A robot's welding gun turns 2° in its bracket on a 20 mm pin, and this part carries one end of that pin. Take the pin's axis as x = y = 0 and the part's outer face as z = 0, with z inward. The gun's end face stands at z = 21.2, with a 0.5 mm shim on it. The pin runs in a bush 26 mm outside, whose 1.5 mm flange lies on the inner side. The pin ends at z = 6.6 and bears a 24 mm keeper and screw head, 6.4 mm high together, which must stay below the outer face.

A 9.5 mm side plate lies on the outer face from about 95 mm behind the pin, toward 200° from the x-axis. The robot plate's near face is at y = 93, from x = −327 to −185. A rubber cover is held by M6 screws at (−25.6, 40.4) and (−31.9, −31.3). The pin brings up to 1.6 kN across, shared with a second ear, or 1.1 kN along its axis. 300 are needed a year.

The load is modest, but it must reach the robot plate without bending the thin side plate. I cut the ear from 19.05 mm S235 by laser. At twice the side plate's thickness it is eight times as stiff for each millimetre of width.

A leg 44 to 47 mm wide runs back and up to y = 93, where it is welded to the robot plate. Where the side plate covers the ear, the two are welded together.

The 26 mm bore is made after welding, in line with the opposite ear, because welding would pull it out of place. A recess 28 mm across and 7 mm deep takes the keeper and its screw head, and leaves 12 mm of bore for the bush. The bush flange and shim then fill the room to the gun but for 0.15 mm.

The screw head stays below the outer face only with a shorter pin. The keeper is smaller than the bore and stops only on the bush's end, at z = 7.1, so a pin that ends at z = 6.6 can slide 0.5 mm outward, and the head then stands 0.3 mm out of the face. I ask the pin's designer to make it 0.3 mm shorter at each end, to z = 6.9: it then slides only 0.2 mm, and the head stays 0.3 mm below the face. The recess and the bush suit that pin as they are.

The two M6 threads are 12 mm deep and blind. Two 9 mm tooling holes lie where the side plate covers them.

The model, in CadQuery:

```python
"""Lower ear."""

from math import cos, radians, sin, tan
import cadquery as cq

PITCH = {6: 1, 8: 1.25, 10: 1.5, 12: 1.75}
DRILL_POINT = 0.5 / tan(radians(59))

T_THICK = 19.05
BRACKET_ANGLE = 20


def uv(u, v, *more):
    a = radians(BRACKET_ANGLE)
    return (u * cos(a) - v * sin(a), u * sin(a) + v * cos(a), *more)


ROBOT_Y = 110
ROBOT_FACE, ROBOT_T = ROBOT_Y + 1, 18  # the robot plate is faced after welding
EAR_R, EAR_BORE, EAR_RECESS = 42, 26, (28, 7)
EAR_LEG = [(-197, -3, 36), (-191, ROBOT_FACE - ROBOT_T, 0), (-238, ROBOT_FACE - ROBOT_T, 0), (-238, -26, 50), uv(-141, -4, 20)]  # doubles the side plate up to the robot plate
EAR_OUTLINE = [uv(-141, -69, 4), uv(-70, -72, 20), (EAR_R, -EAR_R - 6, 30), (EAR_R, EAR_R + 14, 30), uv(-28, 64, 20), *EAR_LEG]
EAR_TOOLING = [(-205, -5), (-100, -60)]  # under the side plate
COVER_ANGLE = -5
COVER_SCREWS = [(-29, 38), (-29, -34)]


def tapped(d, depth):
    """A tapped hole with its drill point, going up from the origin."""
    core, deep = d - PITCH[d], depth + 3 * PITCH[d]
    return (
        cq.Workplane("XZ")
        .polyline([(0, -1), (d / 2, -1), (d / 2, depth), (core / 2, depth), (core / 2, deep), (0, deep + core * DRILL_POINT)])
        .close()
        .revolve(360, (0, 0), (0, 1))
    )


plate = cq.Workplane("XY").polyline([(x, y) for x, y, r in EAR_OUTLINE]).close().extrude(T_THICK)
for x, y, r in EAR_OUTLINE:
    if r:
        plate = plate.edges("|Z").edges(cq.selectors.NearestToPointSelector((x, y, T_THICK / 2))).fillet(r)

plate = (
    plate.faces("<Z")
    .workplane(origin=(0, 0, 0))
    .cboreHole(EAR_BORE, *EAR_RECESS)
    .faces(">Z")
    .workplane(origin=(0, 0, 0))
    .pushPoints(EAR_TOOLING)
    .hole(9)
)

for x, y in COVER_SCREWS:
    plate = plate.cut(tapped(6, 12).translate((x, y, 0)).rotate((0, 0, 0), (0, 0, 1), COVER_ANGLE))

result = plate
```
